One side plate of a welded gripper frame, 8 mm thick, is to be thickened locally on its outside, at the height where the gripper's hub is bolted on. Measured from the tool flange's axis and face, the side plate reaches from 113 mm behind the axis to 24 mm ahead of it, and the hub's centre lies 365 mm down. The frame's front wall meets the inside of the plate 8 to 20 mm ahead of the axis. A stuck casting loads each side plate with about 400 N. The frame works in hot spray. 800 are needed a year.

With so small a load this part adds stiffness, not strength. It is cut from the same 8 mm S235 as the side plate. Welded on all round, it makes 16 mm of steel, which resists bending out of its plane about eight times as well.

The piece is 40 mm wide and 60 mm high, and lies from 348 to 408 mm below the flange, across the hub's centre height. It reaches from 20 mm behind the axis to 20 mm ahead, so it covers the seam of the front wall. It stops 4 mm short of the side plate's edge, which leaves a ledge for the fillet weld. Corners of 4 mm radius let the weld run round without a stop. It needs no holes, so the laser finishes it.

The part in build123d (millimetres):

```python
"""Hanger strap."""

from build123d import *

def grid(w, h, about=(0, 0)):
    """Spots at the corners of a rectangle."""
    return tuple((about[0] + a * w / 2, about[1] + b * h / 2) for a, b in ((1, 1), (-1, 1), (-1, -1), (1, -1)))


SIDE_T = 8
STRAP, STRAP_AT = (40, 60, 4), (0, -378)


def outline(corners):
    """A face through corners (x, y) or (x, y, radius)."""
    with BuildSketch() as flat:
        points = [c[:2] for c in corners]
        turn = sum(a[0] * b[1] - a[1] * b[0] for a, b in zip(points, points[1:] + points[:1]))
        Polygon(*(points if turn > 0 else points[::-1]), align=None)
        for x, y, *radius in corners:
            if radius:
                fillet(flat.vertices().sort_by_distance((x, y, 0))[0], radius[0])
    return flat.sketch


def slab(w, h, r, about=(0, 0)):
    return outline([(x, y, r) for x, y in grid(w, h, about)])


def plate(flat, thickness, *holes):
    """A flat piece with round holes, each (d, spots)."""
    with BuildPart() as piece:
        with BuildSketch():
            add(flat)
            for d, spots in holes:
                with Locations(*spots):
                    Circle(d / 2, mode=Mode.SUBTRACT)
        extrude(amount=thickness)
    return piece.part


result = plate(slab(*STRAP, STRAP_AT), SIDE_T)
```
